- Joins a cross bar to a front landing leg on a farm drone; one on each side, 40,000 a year.
- Datum: the point where the two axes cross.
- The leg is a 28 mm aluminium tube that passes straight through. It should not be drilled here. Its upper end is free during assembly.
- The bar is a 20 mm tube, 82.6° from the leg's upper part. It ends 19 mm from the datum and has a 4.2 mm hole 36 mm from it, square to the plane of both tubes.
- A lamp's clamp begins 40 mm up the leg. The lamp itself hangs in front of the leg, down to 10 mm up from the datum, and comes within 20 mm of the leg's axis.
- On a hard landing the bar pulls with 85 N.
- It meets mud, stones and fertilizer.

Because the leg's end is free, the tee can be a closed ring that slides on. It is bored 28.2 mm, which leaves 0.1 mm all round for adhesive, so the leg needs no hole. The 85 N pull runs nearly square to the leg, so over 48 mm of length it presses the ring on the tube with only 85 / (28 × 48) = 0.06 MPa. Just 85 × cos 82.6° = 11 N runs along the leg, which is 11 / (π × 28 × 48) = 0.003 MPa of shear in the bond. The ring ends about 15 mm below the lamp's clamp, and passes 3 mm behind the lamp, so it can't grow much thicker there.

It is drop forged in aluminium 6061-T6, drilled, tumbled and anodised. Forging gives the skewed branch directly, and one die serves both sides. The barrel is 36 mm across at its middle, for a 3.9 mm wall.

The branch is bored 20.2 mm and holds 29 mm of the bar. Tapered pads on both sides, 28 mm over their ends, seat the head and nut of an M4 cross screw.

CAD program (FreeCAD, mm):

```python
"""Front tee."""

import math
import FreeCAD as App
import Part
from FreeCAD import Vector

UP = Vector(0, 0, 1)
LEFT = Vector(0, -1, 0)
RIGHT = Vector(0, 1, 0)
FORE = Vector(-1, 0, 0)
AFT = Vector(1, 0, 0)
SKID_D = 28
SKID_SPLAY = 7.5
SKID = [(-335, 532), (-441, 0), (-300, 0), (-220, 66), (224, 66), (304, 0), (431, 0), (431, 124), (283, 347)]  # the landing gear's loop from the side: x and z of its corners, from the front leg's top to the rear leg's
BAR_D = 20
TEE_L, TEE_REACH, TEE_SCREW, TEE_PAD = 48, 48, 36, 14


def turned(profile, at=Vector(0, 0, 0), along=UP):
    """A profile of radii and heights, revolved."""
    points = [Vector(r, 0, z) for r, z in profile]
    face = Part.Face(Part.makePolygon(points + points[:1]))
    solid = face.revolve(Vector(0, 0, 0), UP, 360)
    solid.Placement = App.Placement(at, App.Rotation(UP, along))
    return solid


def peg(at, along, d, length, draft=0):
    """A round boss or pin that narrows by its draft."""
    return turned([(0, 0), (d / 2, 0), (d / 2 - length * math.tan(math.radians(draft)), length), (0, length)], at, along)


def bore(at, along, d, depth, lead=0):
    r = d / 2
    mouth = [(r + lead, 0), (r, lead)] if lead else [(r, 0)]
    return turned([(0, 0), *mouth, (r, depth), (0, depth + 0.6 * r)], at, along)


def tee_leg():
    """y runs along the cross bar toward the middle, and the leg lies in the plane of y and z."""
    (x0, z0), (x1, z1) = SKID[:2]
    lean = math.atan2(x0 - x1, z0 - z1)
    y = math.sin(math.radians(SKID_SPLAY)) * math.cos(lean)
    return Vector(0, y, math.sqrt(1 - y**2))


def tee_forging():
    half = TEE_L / 2
    leg = turned([(0, -half - 4), (16.5, -half), (18, -half + 8), (18, half - 8), (16.5, half), (0, half + 4)], along=tee_leg())
    socket = turned([(0, 0), (17, 0), (15.5, 24), (13, 30), (13, TEE_REACH), (0, TEE_REACH + 3)], along=RIGHT)
    pads = [peg(Vector(0, TEE_SCREW, 0), way, 13, TEE_PAD, 5) for way in (FORE, AFT)]  # screw pads
    return leg.fuse(socket).fuse(pads).removeSplitter()


def tee_bores():
    leg = tee_leg()
    return [
        bore(leg * (TEE_L / 2 + 5), leg * -1, SKID_D + 0.2, TEE_L + 12, lead=5.2),
        bore(Vector(0, TEE_REACH + 4, 0), LEFT, BAR_D + 0.2, TEE_REACH - 5, lead=4.2),
        bore(Vector(-TEE_PAD, TEE_SCREW, 0), AFT, 4.2, 2 * TEE_PAD + 1),
    ]


piece = tee_forging()
for tool in tee_bores():
    piece = piece.cut(tool)

result = piece.removeSplitter()
Part.show(result)
```
